Staff carry a 15.8 kg robotic mower by this grip, which must take 310 N straight up. It sits on two flat steel arms, 10 x 4 mm in section and 126 mm apart, which reach 22 mm into it from its foot; each arm has a 4 mm cross hole 13 mm above the foot. Stowed, it stands in a recess 143 mm wide, whose front wall is 8.7 mm from the arms' middle plane. For use it is drawn up, so that its foot is about 20 mm above the ledge below, and swung out to the rear by up to 90 degrees; the charging block's face is then 16.6 mm from its foot. A gloved hand must fit. It stays outdoors all season, and we need 3,000 a year.

A gloved hand needs width and finger room, so the opening is 112 mm wide and 19.5 mm high; drawn up, there is about 40 mm under the grip. The recess's front wall is then still only about 2 mm from it, so the hand closes round it once it is swung out, where 36 mm remain between grip and charging block.

I mould it in PA6-GF30, which is stiff and needs no finish. The grip is a channel open downward, about 14 mm wide and 18.5 mm high with walls near 3 mm, so it cools evenly and drains. With all 310 N in the middle of the 126 mm span, the moment is 9.8 N m and the stress about 25 MPa.

The arms' sockets taper and fit closely at their ends. A 4 mm spring pin, 12 mm long, holds each arm, and presses on the plastic with about 10 MPa at its shorter end. The pin holes are drilled after moulding, which saves two slides. The parting line follows the opening.

CAD program (build123d, mm):

```python
"""Handle."""

import math
from build123d import *

DRAFT = 1
HANDLE_Y = 63
ARM_W = 10
ARM_T = 4
HANDLE_SEAM = 52
ARM_TANG = 22
ARM_PIN = 13
SIDES = (-1, 1)
CUT = Mode.SUBTRACT


def oblong(x0, x1, y0, y1, r=0):
    return [(x0, y0, r), (x1, y0, r), (x1, y1, r), (x0, y1, r)]


def centred(length, width, r=0):
    return oblong(-length / 2, length / 2, -width / 2, width / 2, r)


def outline_edges(corners, grow, z):
    points = [Vector(x, y, z) for x, y, _ in corners]
    hand = math.copysign(1, sum(a.cross(b).Z for a, b in zip(points, points[1:] + points[:1])))
    bends = []
    for k, (p, (_, _, r)) in enumerate(zip(points, corners)):
        u, v = (p - points[k - 1]).normalized(), (points[(k + 1) % len(points)] - p).normalized()
        turn = math.atan2(u.cross(v).Z, u.dot(v))
        p += Vector(u.Y + v.Y, -u.X - v.X) * (hand * grow / (1 + u.dot(v)))
        r = r and max(r + grow * math.copysign(1, turn * hand), 0.4)
        reach = r * math.tan(abs(turn) / 2)
        bends.append((p - u * reach, p + (v - u).normalized() * r * (1 / math.cos(turn / 2) - 1) if r else None, p + v * reach))
    edges = []
    for (a, middle, b), (onward, _, _) in zip(bends, bends[1:] + bends[:1]):
        edges += [Edge.make_three_point_arc(a, middle, b)] if middle else []
        edges.append(Edge.make_line(b, onward))
    return edges


def outline(corners, grow=0.0, z=0.0):
    """A closed wire through corners (x, y, radius), moved outward by grow."""
    return Wire(outline_edges(corners, grow, z))


def drafted(corners, z0, z1, draft=DRAFT, grow=0.0, past=0.0, edge=0.0):
    """A prism with that outline at z0, which leans in toward z1, runs on past z0, and has its edge at z1 rounded."""
    lean, way = math.tan(math.radians(draft)), math.copysign(1, z1 - z0)
    foot, head = outline_edges(corners, grow + past * lean, z0 - way * past), outline_edges(corners, grow - abs(z1 - z0) * lean, z1)
    if draft:
        sides = [Face(Wire.make_polygon([a @ 0, a @ 1, b @ 1, b @ 0])) if a.geom_type == GeomType.LINE else Shell.make_loft([Wire([a]), Wire([b])], ruled=True).face() for a, b in zip(foot, head)]
        solid = Solid(Shell([Face(Wire(foot)), *sides, Face(Wire(head))])).fix()
    else:
        solid = Solid.extrude(Face(Wire(foot)), (0, 0, z1 - z0 + way * past))
    return solid.fillet(edge, [e for e in solid.edges() if abs(e.center().Z - z1) < 1e-4]) if edge > 0 else solid


def across(corners, plane, start, end):
    """A straight prism from an outline drawn on that plane."""
    return Solid.extrude(plane * Face(outline(corners, 0, start)), plane.z_dir * (end - start))


def pin(start, way, d, length):
    return Solid.make_cylinder(d / 2, length, Plane(start, z_dir=way))


HANDLE_OPENING = [(-56.5, -1, 0), (-56, 19.5, 5), (56, 19.5, 5), (56.5, -1, 0)]
drilled = True

with BuildPart() as handle:
    add(drafted(centred(14.4, 141, 3.6), 0, 38, 0.5, edge=3))
    add([across(HANDLE_OPENING, Plane.YZ, -9, 9), drafted(centred(8.6, 114.6, 2), -1, 35, 0.5)], mode=CUT)
    add([drafted(oblong(-9, 9, s * HANDLE_SEAM - 0.5, s * HANDLE_SEAM + 0.5), 18, 40, 0) - drafted(centred(13.7, 141), 0, 37.6, 0.5, edge=2.7) for s in SIDES], mode=CUT)
    for s in SIDES:  # sockets of the arms, cored on above them
        add([Pos(0, s * HANDLE_Y) * drafted(centred(ARM_W + 0.1, ARM_T + 0.1), ARM_TANG, -1, -0.5), Pos(0, s * (HANDLE_Y + 0.4)) * drafted(centred(7.6, 7.4), -1, 35, 0.5)], mode=CUT)
    if drilled:
        add(pin((0, -80, ARM_PIN), (0, 1, 0), 4, 160), mode=CUT)

result = handle.part
```
